Under the jaws of an asparagus picker, this blade swings in edge first and cuts a spear 8 to 20 mm thick that two pads, 45 mm wide, already hold. It mounts under a 14 mm wide plastic holder, with two 2.9 mm screws 7 mm in from the holder's outer side and 10 mm either side of the middle of the pads' width; at the end of the stroke the spear's far side rests against a pad face 68 mm from that outer side, and the pads' lower edges are 4 mm above the holder's underside. The drive gives 50 N at the edge, and the spear may push the blade upward with 5 N. It works in wet sap and grit, 35 mm above the soil; five are needed a year.

The blade must pass right through the spear, so it is 74 mm long and its edge ends 6 mm beyond the pad face. It is 40 mm wide, nearly the pads' full width; a spear at the very end of the pads could be left partly uncut.

The edge lies in the upper face and the 20° bevel is ground on the underside. That way the cut is as close as possible to the pads, which support the spear.

At 1 mm thick, 5 N upward on the free 60 mm bends it by about 0.5 mm, well inside the 4 mm to the pads.

Sap and grit call for a stainless steel that hardens: 420, laser-cut, hardened to 52 HRC and then ground. Two 3.4 mm holes take the screws, so a worn blade is quickly changed.

CAD program (CadQuery, mm):

```python
"""Blade, drawn upside down: z = 0 is its upper face, against the holder's underside, and x runs from the holder's outer side to the edge."""

from math import radians, tan
import cadquery as cq

CLEAR = {3: 3.4, 4: 4.5, 5: 5.5, 6: 6.6, 8: 9, 10: 11, 12: 13.5}
HOLDER = (14, 30, 64)
BLADE = (74, 40, 1)
BLADE_HOLES = 10
BLADE_BEVEL = 20


def grid(xs, ys):
    return [(x, y) for x in xs for y in ys]


def both(half, middle=0):
    return (middle - half, middle + half)


reach, width, thickness = BLADE
blade = (
    cq.Workplane("XZ")
    .polyline([(0, 0), (reach, 0), (reach - thickness / tan(radians(BLADE_BEVEL)), thickness), (0, thickness)])
    .close()
    .extrude(width / 2, both=True)
)
holes = (
    cq.Workplane("XY")
    .pushPoints(grid([HOLDER[0] / 2], both(BLADE_HOLES)))
    .circle(CLEAR[3] / 2)
    .extrude(thickness)
)

result = blade.cut(holes)
```
